A toggle closes the contacts of a breaker. Its lower half is a pair of identical links, one on each side of a copper contact arm 5 mm thick. With two in each breaker, the need is 400,000 a year.

- At the datum end the link turns on a 4 mm pin, which is also the arm's pivot.
- At the other end, 15.2 mm away, it turns on a 3 mm knee pin.
- Its inner face runs 2.7 mm from the arm's centre plane, and 1.6 mm of thickness is free, up to the coils of the main springs beside the knee.
- Braids are welded to the arm's sides. Between 5 and 11 mm from the datum pin they leave only 5 mm of width for the link.
- Load: up to 180 N, push or pull, with a snap at every operation.
- The pins are greased.

The link is pierced and blanked from 1.5 mm DC01 strip and zinc plated. It stays flat, so it needs no bending.

The braids decide its outline. The eyes are 8.8 and 7.6 mm wide, and the link narrows to 4.4 mm between them to pass the welds. The waist still has 4.4 x 1.5 = 6.6 mm², about the same as the metal left beside each hole. At 180 N that is 27 MPa, so the waist costs no useful strength. At only 15 mm long, the link will not buckle.

The holes are 4.15 and 3.15 mm, which gives 0.15 mm of play on the pins. That suits punched holes and lets the toggle snap freely. All corners of the outline are rounded, but blanking leaves a burr along the edges that could cut a braid's fine strands. The blanks are therefore tumbled smooth before they are plated.

The part in OpenSCAD (millimetres):

```openscad
// Lower link.

$fn = 96;

SHEET = 1.5;
PIN = 3;
AXLE = 4;
FIT = 0.15;
LOWER = 15.2;

// The corners of a symmetric outline from those of its right half.
function mirrored(half) = concat(
    half,
    [for (i = [len(half) - 1 : -1 : 0]) [-half[i][0], half[i][1], half[i][2]]]
);

LOWER_LINK = mirrored([
    [4.4, -4.4, 4], [4.4, 2, 4], [2.2, 4.4, 2], [2.2, LOWER - 3.8, 2],
    [3.8, LOWER - 1.8, 3.7], [3.8, LOWER + 3.8, 3.7]
]);  // waisted to clear the braids' welds

LOWER_HOLES = [[[0, 0], AXLE + FIT], [[0, LOWER], PIN + FIT]];

function xy(corner) = [corner[0], corner[1]];
function unit(v) = v / norm(v);

// The arc of radius r that rounds corner c between its neighbours a and b.
function arc(a, c, b, r) =
    let (
        u = unit(a - c),
        v = unit(b - c),
        half_angle = acos(u * v) / 2,
        centre = c + unit(u + v) * r / sin(half_angle),
        first = c + u * r / tan(half_angle) - centre,
        start = atan2(first[1], first[0]),
        turn = sign(u[1] * v[0] - u[0] * v[1]) * (180 - 2 * half_angle),
        steps = ceil($fn * abs(turn) / 360)
    )
    [for (i = [0 : steps])
        let (angle = start + turn * i / steps)
        centre + r * [cos(angle), sin(angle)]];

function rounded(corners) =
    let (n = len(corners))
    [for (i = [0 : n - 1])
        each arc(xy(corners[(i + n - 1) % n]), xy(corners[i]),
                 xy(corners[(i + 1) % n]), corners[i][2])];

// An outline with rounded corners and [centre, diameter] holes, t thick about the plane.
module plate(corners, t, holes = []) {
    linear_extrude(height = t, center = true)
        difference() {
            polygon(rounded(corners));
            for (hole = holes)
                translate(hole[0])
                    circle(d = hole[1]);
        }
}

rotate([90, 0, 90])
    plate(LOWER_LINK, SHEET, LOWER_HOLES);
```
